- Turns a thin stream of rose water into mist on top of a drone's propeller, and releases it where the blades' wash takes it down.
- Rotation: clockwise seen from above, about 5,400 rpm in hover and 8,200 rpm at most.
- Datum: top face of the propeller's hub, 18 mm across.
- An M6 stud comes up through the middle, with a 12 mm washer and a nut to clamp the piece.
- The hub has two 3 mm holes, 12 mm apart and square to the blades, free for 5 mm down.
- Within 35 mm of the axis the blades rise up to 1 mm above the datum.
- A fixed tube, 4 mm outside, points down on the axis and ends 27 mm above the datum. It must not be touched.
- Flow: up to 3.4 ml/s, pulsed.
- Yearly need: three.

The rotor already spins, so it can do the atomising: a cup catches the stream and flings it out. The cup narrows upward, from about 40 mm near its floor to 21.5 mm at the mouth. Spinning liquid therefore runs down the wall to the widest ring and can't climb out.

Two spouts leave from that ring. They lie 10 mm beside the blades' centre line, on the leading side for clockwise rotation, with their undersides 1.7 mm above the hub's face to clear the blades. Their ends are 34.5 mm from the axis: 565 rad/s × 0.0345 m = 19.5 m/s in hover. The 1.4 mm bores are straight, so powder can be pushed out.

At 26.5 mm high, the cup stops 0.5 mm below the tube. Two 2.6 mm pegs in the hub's holes keep the spouts with the blades.

Such a hollow shape with undercuts suits sintered PA12, which is also light on a fast rotor. The floor is 2 mm thick under the washer.

The part in CadQuery (millimetres):

```python
"""Atomiser CW."""

import cadquery as cq

STUD_D = 6
PEG_SPAN, PEG_D, PEG_L = 12, 2.6, 3          # the hub's two drive holes
CUP_CONE, CUP_MOUTH, CUP_H, CUP_BELLY, CUP_WALL, CUP_RIM, CUP_FLOOR = 46, 21.5, 26.5, 5, 1.6, 1.1, 2
SPOUT_Y, SPOUT_Z, SPOUT_END, SPOUT_W, SPOUT_H, SPOUT_BORE = 10, 4, 33, 7, 4.6, 1.4


def cup_body(wall, rim, floor):
    corner = (CUP_CONE - (CUP_CONE - CUP_MOUTH) * floor / CUP_H) / 2 - wall
    section = (
        cq.Sketch()
        .polygon([(0, floor), (corner, floor), (CUP_MOUTH / 2 - rim, CUP_H), (0, CUP_H), (0, floor)])
        .vertices(">X")
        .fillet(CUP_BELLY - floor)
    )
    return cq.Workplane("XZ").placeSketch(section).revolve(360, (0, 0, 0), (0, 1, 0))


def make_atomiser_ccw():
    """The liquid runs down the spinning cone to its widest ring, and out of two spouts along the blades' leading edges."""
    spout = (
        cq.Workplane("XY", origin=(0, 0, SPOUT_Z))
        .polyline([
            (10, SPOUT_Y - SPOUT_W / 2),
            (SPOUT_END, SPOUT_Y - SPOUT_W / 2),
            (SPOUT_END, SPOUT_Y + SPOUT_W / 2),
            (10, SPOUT_Y + SPOUT_W / 2 + 2),
        ])
        .close()
        .extrude(SPOUT_H / 2, both=True)
    )
    bore = (
        cq.Workplane("YZ", origin=(10, SPOUT_Y, SPOUT_Z))
        .circle(SPOUT_BORE / 2)
        .extrude(SPOUT_END - 10)
    )
    stud_hole = cq.Workplane("XY").circle(STUD_D / 2 + 0.15).extrude(CUP_FLOOR + 1)
    # keep the spouts on the blades
    pegs = cq.Workplane("XY").rarray(1, PEG_SPAN, 1, 2).circle(PEG_D / 2).extrude(-PEG_L)

    return (
        cup_body(0, 0, 0)
        .union(spout)
        .union(spout.rotate((0, 0, 0), (0, 0, 1), 180))
        .cut(cup_body(CUP_WALL, CUP_RIM, CUP_FLOOR))
        .cut(bore)
        .cut(bore.rotate((0, 0, 0), (0, 0, 1), 180))
        .cut(stud_hole)
        .union(pegs)
    )


part = make_atomiser_ccw()

result = part.mirror("XZ")
```
